The aiming neck of a table tennis robot swings on a fixed column, and the balls rise through the middle of the joint. Design the turning journal. Heights are from the neck's underside, on the swing axis.

- Balls up to 40.6 mm pass through.
- Bearing: an ABS sleeve from -22.7 to -3.4 mm, bore 48.0 mm at its lower end, narrowing upward by 0.6° a side. The neck must not lift out of it.
- Neck: two halves close round the journal above the bearing. Each has a 5 mm peg pointing inward at +10 mm, left and right, its tip 21.7 mm from the axis.
- The balls' way continues in an elbow at +59 mm.
- Drive: a 21-tooth pinion, module 1, 8 mm wide from -31 to -23 mm. Its axis is 41.65 mm from the swing axis, 12° to one side of straight back.
- Swing 25° each way, with stops at 28°: two fixed ribs, 82.3° to each side of straight back, catch the ends of the journal's gear. Torque up to 2.7 N m.
- Damp air, no maintenance. 5,000 a year.

The joint runs dry with 0.2 mm of play a side, so the journal is injection moulded in acetal, which slides on ABS and hardly swells in damp air.

It is a tube 90 mm long, from -31 to +59, 47.6 mm across at the bearing with 2 mm walls. Draft narrows its bore to 41.9 mm at the top, still 1.3 more than the largest ball. A collar at the foot, 25.6 mm in radius, sits 0.3 mm under the sleeve and stops the neck from lifting.

The gear is moulded on at the same height: a sector of a 62-tooth wheel, which with 21 teeth suits the centre distance. At a stop the mesh lies 28 + 12 = 40° from the sector's middle, or 6.9 teeth. Nine teeth to each side leave two for overlap, and put the sector's end faces 54.3° from its middle, where they meet the ribs at 28°. A pocket behind the teeth keeps the section thin.

The neck's pegs enter two 5.1 mm holes. At 2.7 N m each carries about 60 N, 22.6 mm from the axis, or about 7 MPa on the 1.7 mm of wall that it enters. A dot marks the tooth for assembly.

CAD program (CadQuery, mm):

```python
"""Riser. The swing journal, with the swing sector at its foot; the balls rise through it."""

import math
import cadquery as cq

RIB_DRAFT = 0.6
MODULE = 1
BACKLASH = 0.2
WIDE_W = 8
SWING_TEETH = 62
SWING_BEARING = 78
SWING_SPAN = 9
MARK_D = 1.2
MARK_DEEP = 0.5
WALL = 2
BEND_R = 48
AXIS_Z = 107
RISER_R = 23.8
RISER_FOOT = -31
KEY_Z = 10
KEY_D = 5


def tan(angle):
    return math.tan(math.radians(angle))


def lean(height, draft=RIB_DRAFT):
    """How far a drafted face moves over that height."""
    return height * tan(draft)


def polar(radius, angle, about=(0, 0)):
    return (about[0] + radius * math.cos(math.radians(angle)), about[1] + radius * math.sin(math.radians(angle)))


BEND = (-BEND_R, AXIS_Z - BEND_R)
RISER_RING = RISER_FOOT + WIDE_W


def turned(corners, arc=360):
    """Revolves an outline of (radius, height) about z."""
    return cq.Workplane("XZ").polyline(corners).close().revolve(arc, (0, 0), (0, 1))


def half_tooth(teeth, r):
    """Half the angle that an involute tooth fills at that radius."""
    pitch = MODULE * teeth / 2
    involute = lambda radius: math.tan(a := math.acos(min(pitch * math.cos(math.radians(20)) / radius, 1))) - a
    return math.degrees((math.pi * MODULE / 2 - BACKLASH / 2) / (2 * pitch) + involute(pitch) - involute(r))


def sector(teeth, first, last, bearing, foot, width):
    """The sector of an involute spur gear from tooth first to tooth last, with tooth 0 at that bearing."""
    pitch = MODULE * teeth / 2
    root, tip = pitch - 1.25 * MODULE, pitch + MODULE
    middle, step = 0.6 * root + 0.4 * tip, 360 / teeth
    spot = lambda k, r, side: polar(r, bearing + k * step + side * half_tooth(teeth, r))
    gear = cq.Workplane("XY", origin=(0, 0, foot)).moveTo(0, 0)
    for k in range(first, last + 1):
        gear = (
            gear.lineTo(*spot(k, root, -1))
            .threePointArc(spot(k, middle, -1), spot(k, tip, -1))
            .lineTo(*spot(k, tip, 1))
            .threePointArc(spot(k, middle, 1), spot(k, root, 1))
        )
    return gear.close().extrude(width)


def timing_mark(teeth, bearing, face, depth):
    """A dot at the mesh: the dots of a pair face each other when the axis and its servo stand in the middle."""
    spot = polar(MODULE * (teeth / 2 - 1.25) - MARK_D / 2 - 0.5, bearing)
    return cq.Workplane("XY", origin=(0, 0, face)).center(*spot).circle(MARK_D / 2).extrude(depth)


def riser_r(z):
    return RISER_R - lean(z - RISER_RING)


def riser_pocket():
    pocket = turned([(RISER_R + 1, RISER_FOOT), (RISER_R + 3.4, RISER_FOOT), (RISER_R + 3.2, RISER_FOOT + 5), (RISER_R + 1.2, RISER_FOOT + 5)], arc=90)
    return pocket.rotate((0, 0, 0), (0, 0, 1), 45)


top, ring = BEND[1], RISER_RING
bore = turned([(0, RISER_FOOT), (RISER_R - 0.6, RISER_FOOT), (riser_r(RISER_FOOT + 2) - WALL, RISER_FOOT + 2), (riser_r(top) - WALL, top), (0, top)])
key = cq.Workplane("YZ", origin=(0, 0, KEY_Z)).circle((KEY_D + 0.1) / 2).extrude(30, both=True)

riser = (
    turned([(0, RISER_FOOT), (RISER_R + 1.8, RISER_FOOT), (RISER_R + 1.7, ring), (RISER_R, ring), (riser_r(top), top), (0, top)])
    .union(sector(SWING_TEETH, -SWING_SPAN, SWING_SPAN, 90, RISER_FOOT, WIDE_W))
    .cut(riser_pocket())
    .cut(bore)
    .cut(key)
    .cut(timing_mark(SWING_TEETH, SWING_BEARING, RISER_FOOT, MARK_DEEP))
)

result = riser
```
